Two AAA cells feed the console of a rowing machine from a bay in its back, and the bay needs a cover that the user can take off perhaps once a year. From the centre of the opening: the opening is 29 mm high and 57 mm wide with 2 mm corners, in a flat plastic face that runs on at least 33 mm above and below the centre and 35 mm to each side. M3 threaded inserts sit in that face, 22 mm above and below the centre. The cell holder, 25 × 52 mm, starts 2.5 mm inside the opening. Children may be about, so the cover mustn't open without a tool, and it shouldn't rattle during rowing. Volume is 3,000 a year.

The cover needs a tool to open and has to sit still, so it is a flat ABS plate with two screws and a locating rim. The plate is 56 × 63 mm and 2 mm thick. It reaches past the opening on all sides, and far enough above and below to cover the inserts.

Its 3.4 mm holes pass M3 screws, which go into metal threads and so survive repeated opening. Their centres lie 6 mm from the plate's edge.

The rim on the inner side is 28.4 × 56.4 mm, 0.3 mm smaller than the opening all round. It places the lid before the screws go in. It is 2 mm high and stops 0.5 mm short of the cell holder, so the plate closes flat on the housing. The rim's wall is 1.2 mm, thinner than the plate, to limit sink marks on the outside. The mould is gated at the plate's edge.

CAD program (CadQuery, mm):

```python
"""Battery lid. The centre of the opening is at x = 58, y = 0; x runs up, and z from the housing's face into the bay."""

import cadquery as cq

SIDES = (-1, 1)
CLEAR = {3: 3.4, 5: 5.5, 6: 6.6, 8: 8.5, 10: 10.5}  # bolt holes
CASE_WALL = 2
BAY_X = 58
BAY_L = 29
BAY_W = 57
LID_SCREWS = [(BAY_X + a * 22, 0) for a in SIDES]


def box_section(w, h, wall, r, length):
    outer = cq.Workplane("XY").rect(w, h).extrude(length).edges("|Z").fillet(r)
    inner = (
        cq.Workplane("XY")
        .rect(w - 2 * wall, h - 2 * wall)
        .extrude(length)
        .edges("|Z")
        .fillet(r - wall)
    )
    return outer.cut(inner)


plate = (
    cq.Workplane("XY")
    .center(BAY_X, 0)
    .rect(BAY_L + 27, BAY_W + 6)
    .extrude(-CASE_WALL)
    .edges("|Z")
    .fillet(4)
    .copyWorkplane(cq.Workplane("XY"))
    .pushPoints(LID_SCREWS)
    .hole(CLEAR[3], CASE_WALL)
)
rim = box_section(BAY_L - 0.6, BAY_W - 0.6, 1.2, 2, 2).translate((BAY_X, 0, 0))

result = plate.union(rim)
```
